This poppet shuts off the air in a hand-held hammer: it must carry a 7 × 2 mm O-ring against a flat seat with an 8 mm bore, and limit the ring's squeeze to between 10 and 20 %. With the seat's face as datum, a brass bead inside the ring stands on the poppet 1.7 mm below the face, and a push rod's 3.03 mm tenon reaches 6.2 mm below it and has to be held fast. A spring of 9.5 mm outside diameter and 1 mm wire presses from below with 13 N, starting 3.7 mm under the face, and must stay central. Air at 6.3 bar, often damp, flows round the poppet in a 14.5 mm bore and needs at least 35 mm² there; 3,000 are required per year.

A cup 1.7 mm deep holds the 2 mm cord, and its rim meets the seat when the ring is squeezed by 0.3 mm, or 15 %. The rim then takes the load, and the ring cannot be crushed. The cup is 11 mm wide, just the ring's outside diameter, so pressure cannot stretch it.

The body is 12.6 mm across. That leaves 40 mm² round it in the 14.5 mm bore, and 0.8 mm of rim.

Below the body, a 7 mm spigot, 5.5 mm long, centres the spring, whose inside is 7.5 mm. The spigot also gives depth for a 3 mm blind hole, where the tenon is a press fit with 0.03 mm of interference. The hole runs 1 mm deeper than the tenon.

Damp air would rust plain steel at the sealing rim, so the valve is turned from 303 stainless steel and tumbled.

The part in OpenSCAD (millimetres):

```openscad
// Throttle valve.

$fn = 96;

TENON_D = 3;
TENON_L = 7;
VALVE_D = 12.6;
VALVE_BACK = 3.7;
VALVE_SPIGOT_D = 7;
VALVE_SPIGOT_L = 5.5;
CUP_D = 11;
CUP_DEPTH = 1.7;
BEAD_T = 0.8;

// Half the section of a round piece, from [diameter, z] corners.
module half_section(points) {
    polygon([for (p = points) [p[0] / 2, p[1]]]);
}

// Corners of a hole drilled down from z0 to z1, with the drill's point.
function drilled(d, z0, z1, angle = 140) =
    [[0, z0], [d, z0], [d, z1], [0, z1 - d / 2 / tan(angle / 2)]];

VALVE_END = -VALVE_BACK - VALVE_SPIGOT_L;
VALVE = [
    [VALVE_SPIGOT_D - 1, VALVE_END],
    [VALVE_SPIGOT_D, VALVE_END + 0.5],
    [VALVE_SPIGOT_D, -VALVE_BACK],
    [VALVE_D, -VALVE_BACK],
    [VALVE_D, 0]
];

module valve() {
    rotate_extrude()
        half_section(concat(
            [[0, VALVE_END]],
            VALVE,
            [[CUP_D, 0], [CUP_D, -CUP_DEPTH], [0, -CUP_DEPTH]]
        ));
}

module hole() {
    rotate_extrude()
        half_section(drilled(TENON_D, 0, BEAD_T - TENON_L - 1));
}

difference() {
    valve();
    hole();
}
```
